- The hub of an undriven load wheel on a 3 t forklift. It carries the tyre, turns on a fixed axle and holds a spring brake.
- Datum: the wheel's middle plane and axis.
- Tyre: a press-on steel band, 245 mm bore, 160 mm wide, centred.
- Two 6310 bearings, 110 mm outside and 27 wide; their inner faces lie 38.9 mm either side of the datum.
- Brake: a ring of 136 x 206 mm, from 22 to 82 mm on one side. Its rotor has six M8 threads on a 172 mm circle, facing the hub, and a 136 mm bore; it turns inside the fixed magnet with 0.2 mm all round.
- Fixed plates stand 82 mm either side.
- Load 39 kN, brake torque 650 N m, 95 rpm.
- Wet and dusty floors.
- 80 a year.

Everything on this wheel is round and shares one axis, so the hub is turned from S355 bar. A casting would need a pattern for 80 pieces a year.

The outside is 245 x 160 mm for the tyre band, with 2 mm to each fixed plate. The bearing seats are bored 0.03 mm under 110, so the outer rings sit tight, and they end on shoulders at 38.9 mm.

A ring-shaped pocket, 134 to 208 mm in diameter, swallows the brake with 1 mm all round, but for a collar at its floor. It leaves 12 mm of wall around the bearing and 16.5 to 18.5 mm under the tyre.

Six 9 mm holes run through the remaining 88 mm of web for long M8 screws. At 650 N m each passes 650 / 0.086 / 6 = 1.3 kN. The faces are recessed 14 mm, which sinks the screw heads.

The collar centres the rotor. The screws alone would let it sit 0.5 mm off the axis, 0.3 mm more than its gap to the magnet, so it could rub. The collar stands on the pocket's inner wall, 135.9 mm in diameter and 5 mm high, and fits the rotor's bore with 0.05 mm all round. That leaves 0.15 mm of the gap.

CAD program (FreeCAD, mm):

```python
"""Load hub."""

import math
import FreeCAD as App
import Part
from FreeCAD import Vector


def ring(r, count):
    angles = [2 * math.pi * k / count for k in range(count)]
    return [(r * math.cos(a), r * math.sin(a)) for a in angles]


HALF = 630
SKIRT_T = 12
SIDE_T = 20
INNER = HALF - SKIRT_T
LEG_INNER = 414
LOAD_W = 160
LOAD_HUB_D = 245
HUB_RECESS = 14
AXLE_PLATE_T = 10
AXLE_RING_T = 16
LOAD_SPAN = INNER - LEG_INNER - SIDE_T
AXLE_SHOULDER, END_FLOAT = LOAD_SPAN / 2 - AXLE_PLATE_T, 0.2  # the plates stop on the axle's shoulders; rings, inner races and spacer float between them
LOAD_SEAT = AXLE_SHOULDER - END_FLOAT / 2 - AXLE_RING_T - 27
WHEEL_BRAKE_D = (136, 206)
WHEEL_BRAKE_L = 60
ROTOR_SCREWS = ring(86, 6)
HUB_POCKET, POCKET_Z = (WHEEL_BRAKE_D[0] - 2, WHEEL_BRAKE_D[1] + 2), LOAD_SPAN / 2 - AXLE_PLATE_T - WHEEL_BRAKE_L
COLLAR_D, COLLAR_H = WHEEL_BRAKE_D[0] - 0.1, 5  # centres the brake's rotor by its bore
SEAT_GRIP = 0.015  # interference on the radius of a bearing seat, N7


def rod(d, z0, z1, spot=(0, 0)):
    return Part.makeCylinder(d / 2, z1 - z0, Vector(spot[0], spot[1], z0))


def turned(*profile):
    """Revolves (radius, z) about z."""
    points = [Vector(r, 0, z) for r, z in profile]
    face = Part.Face(Part.makePolygon(points + points[:1]))
    return face.revolve(Vector(0, 0, 0), Vector(0, 0, 1), 360)


def load_hub_blank():
    r, w, face = LOAD_HUB_D / 2, LOAD_W / 2, LOAD_W / 2 - HUB_RECESS
    half = [(r, w - 1), (r - 1, w), (107, w), (106, w - 1), (106, face), (56, face), (55 - SEAT_GRIP, face - 1), (55 - SEAT_GRIP, LOAD_SEAT), (49, LOAD_SEAT)]
    return turned(*half, *[(a, -z) for a, z in half[::-1]])


def annulus(diameters, z0, z1):
    inner, outer = diameters[0] / 2, diameters[1] / 2
    return turned((inner, z0), (outer, z0), (outer, z1), (inner, z1))


hub = load_hub_blank()
hub = hub.cut(annulus(HUB_POCKET, POCKET_Z, LOAD_W / 2))
hub = hub.fuse(annulus((HUB_POCKET[0] - 2, COLLAR_D), POCKET_Z, POCKET_Z + COLLAR_H)).removeSplitter()  # starts inside the wall, to join it
hub = hub.cut([rod(9, -LOAD_W / 2, POCKET_Z, spot) for spot in ROTOR_SCREWS])

result = hub.removeSplitter()
Part.show(result)
```
